Between uses the nozzle of a reagent dispenser is closed, so that it neither drips nor dries out. The closure is pushed on and pulled off by finger and thumb.

Heights run down from the underside of the arm that holds the nozzle.
- Nozzle: 6 mm across at 0, narrowing 1 in 10 on the diameter down to 6.5 mm, then faster to a 3.2 mm tip at 10.5 mm.
- The closure must seal on the nozzle's cone and still have room to go further as it wears.
- A rubber eye, 7.6 mm in bore and 2.4 mm thick, keeps the closure from being lost. Its middle lies at 4 mm.
- Pull to remove: 20 N at most.
- Wetted by dilute acid, bleach and ethanol; steam at 121 °C.
- 20,000 are needed each year.

A matching taper both seals and holds. At 1 in 10 each side leans only 2.9°, shallow enough for friction to keep the cap on without a catch.

The mouth sits at 1.5 mm, which is the room left for wear. The bore there is 5.83 mm on a 5.85 mm nozzle, and cap and cone share 5 mm of length. The bore is 13.7 mm deep, so the nozzle's tip stays 4.7 mm off its end and the cone always seats first.

A groove 7.6 mm across and 2.4 mm wide takes the rubber eye. The rim above it is 8.4 mm, with a lead-in over which the eye stretches.

PP bears the liquids and the steam. It is moulded on a core pin, with two splits for the groove. Below the groove the cap is 8.2 mm across, with eight ribs for the fingers.

CAD program (CadQuery, mm):

```python
"""Tip cap. Hangs from its mouth at z = 0, 1.5 mm below the arm's underside; the rubber eye lies in the groove under its rim.

Each DROP is measured down from the axis of the tube in the arm, 34 mm above the arm's underside.
"""

import cadquery as cq

DRAFT = 0.5
TUBE_D = 6
NOSE_DROP = 34
TAPER = 0.1
TIP_CAP_D, TIP_CAP_L, TIP_CAP_DROP, TIP_CAP_NECK = 8.2, 15, 35.5, 7.6
EYE_H = 2.4
EYE_DROP = 38


def revolved(*points):
    """A round piece, from the (radius, height) points of half its section."""
    return cq.Workplane("XZ").polyline(points).close().revolve(360, (0, 0, 0), (0, 1, 0))


def grip_ribs(count, across, width, height, start=0):
    return (
        cq.Workplane("XY", origin=(0, 0, start))
        .polarArray(across / 2 - 0.8, 0, 360, count)
        .rect(1.6, width)
        .extrude(height, taper=DRAFT)
    )


r, neck, bore = TIP_CAP_D / 2, TIP_CAP_NECK / 2, (TUBE_D - (TIP_CAP_DROP - NOSE_DROP) * TAPER - 0.02) / 2
over, under, depth = TIP_CAP_DROP - EYE_DROP + EYE_H / 2, TIP_CAP_DROP - EYE_DROP - EYE_H / 2, TIP_CAP_L - 1.3

cap = (
    revolved((0, 0), (neck, 0), (neck + 0.4, over + 0.6), (neck + 0.4, over), (neck, over), (neck, under), (r, under),
             (r - 0.2, -TIP_CAP_L), (0, -TIP_CAP_L))
    .faces("<Z").edges().fillet(1.2)
    .union(grip_ribs(8, TIP_CAP_D + 0.6, 1.2, 1.5 - TIP_CAP_L - under, start=under))
    # It wedges on the nozzle's taper, with room to go further
    .cut(revolved((0, 0), (bore, 0), (bore - depth * TAPER / 2, -depth), (0, -depth)))
)

result = cap
```
